One phase of the 10 kV side of a 400 kVA star-connected transformer, set round the low-voltage coil.

Datum: winding axis at the lower end, back toward +y.
- 5,774 V, 23.1 A, 7.7 V a turn; five taps 2.5% apart
- Short circuit: 23.1 / 0.045 = 513 A
- Tests: 75 kV impulse, 35 kV for one minute
- Inside: sticks on a barrier tube reach radius 125.5
- Ends: insulating collars at z = 0 and 395
- Outside radius at most 155, except for leads at the back
- Six tap leads come down at y = 172, x = ±9.4, ±28.3 and ±47.1, and are joined in sleeves 24 long. The tap switch connects two neighbouring leads at a time
- The star lead passes at y = 172, 35 below the winding
- The line lead, not drawn here, is wound in with the first turn and rises from the innermost layer through the upper collar, at x = 95.5 or -95.5, y = 86
- Cooled by oil of up to 100 °C
- 1,800 a year

5,774 / 7.7 gives 750 turns on the middle tap, and 5% more makes 788. I wind them in enamelled copper strip, 4.25 x 2.36. With its rounded edges that is about 9.5 mm², so 23.1 / 9.5 = 2.4 A/mm². In its enamel a turn is up to 4.4 wide, and a layer takes one width more for its pitch, so nine layers of at most 88 turns take 89 x 4.4 = 392 of the 395 available.

The build runs from radius 125.5 to 154.5. Two oil ducts, 4 wide, sweep 142° at the left and right. The back, where the taps leave, stays solid.

The outer layer is broken at mid-height. Tap loops leave it 10, 92 and 174 above and below the middle, and neighbouring leads take them alternately. The turns cut out are thus at most one step off balance about the middle, which limits a short circuit's axial thrust.

The loops turn up by 30 or 90, so neighbouring joints are at least 40 apart in height and their sleeves don't stand side by side. The last turn's end points down to the star lead.

CAD program (OpenSCAD, mm):

```openscad
// HV winding. Six tap loops stand out at the back and turn up, and the last turn's end turns down, so that all joints are made and taped clear of the turns.

$fn = 96;
eps = 0.01;

DUCT = 4;
BARRIER_DUCT = 5;
DUCT_SWEEP = 142;
WRAP_T = 0.5;
BARRIER_T = 2;
LV_OUT = 113;
COIL_H = 425;
BARRIER_IN = LV_OUT + WRAP_T + BARRIER_DUCT;
HV_IN = BARRIER_IN + BARRIER_T + BARRIER_DUCT;  // 10 of oil and 2.5 of board from the LV winding: 3.1 kV a mm at the test of 35 kV
HV_DUCT = 139.5;
HV_OUT = 154.5;
COLLAR_T = 15;
HV_H = COIL_H - 2 * COLLAR_T;
TAP_LEVELS = [10, -10, 92, -92, 174, -174];  // from the winding's middle; neighbouring leads start above and below the break in its outer layer
// the taped loops and the end that are led out while winding
COIL_TAIL_D = 6;
COIL_TAIL_BEND = 8;
TAP_TAILS = [30, 90, 30, 90, 30, 90];
FINISH_TAIL_L = 45;
FINISH_TAIL_Z = 4;
TAP_STEP = 30;
TAP_POSITIONS = 5;
MODULE = 2;
TEETH = 36;
PINION_R = MODULE * TEETH / 2;
STUD_PITCH = PINION_R * TAP_STEP * PI / 180;
TAP_OFFSETS = [for (k = [0 : TAP_POSITIONS]) (k - TAP_POSITIONS / 2) * STUD_PITCH];
LEAD_Y = 172;


module ring(outside, bore, height) {
    difference() {
        cylinder(d = outside, h = height);
        translate([0, 0, -eps])
            cylinder(d = bore, h = height + 2 * eps);
    }
}


// Runs along +y from the origin, then turns up, or down if rise is negative.
module bent_rod(diameter, run, rise, bend) {
    mirror([0, 0, rise < 0 ? 1 : 0]) {
        rotate([-90, 0, 0])
            cylinder(d = diameter, h = run - bend + eps);
        translate([0, run - bend, bend])
            rotate([0, 90, 0])
                rotate_extrude(angle = 90)
                    translate([bend, 0])
                        circle(d = diameter);
        translate([0, run, bend - eps])
            cylinder(d = diameter, h = abs(rise) - bend + eps);
    }
}


// A coil's ring with an oil duct on each side; front and back are solid, and the tails leave at the back.
module ducted(inside, duct, outside, height) {
    // Turns and layer paper are drawn as one body
    difference() {
        ring(2 * outside, 2 * inside, height);
        for (side = [0, 180])
            rotate([0, 0, side - DUCT_SWEEP / 2])
                rotate_extrude(angle = DUCT_SWEEP)
                    translate([duct, -eps])
                        square([DUCT, height + 2 * eps]);
    }
}


// x, z and rise of each tail
tails = concat(
    [for (k = [0 : TAP_POSITIONS]) [TAP_OFFSETS[k], HV_H / 2 + TAP_LEVELS[k], TAP_TAILS[k]]],
    [[0, FINISH_TAIL_Z, -FINISH_TAIL_L]]
);

union() {
    ducted(HV_IN, HV_DUCT, HV_OUT, HV_H, $fn = 360);
    for (tail = tails) {
        start_y = sqrt(pow(HV_OUT - COIL_TAIL_D, 2) - pow(tail[0], 2));
        translate([tail[0], start_y, tail[1]])
            bent_rod(COIL_TAIL_D, LEAD_Y - start_y, tail[2], COIL_TAIL_BEND);
    }
}
```
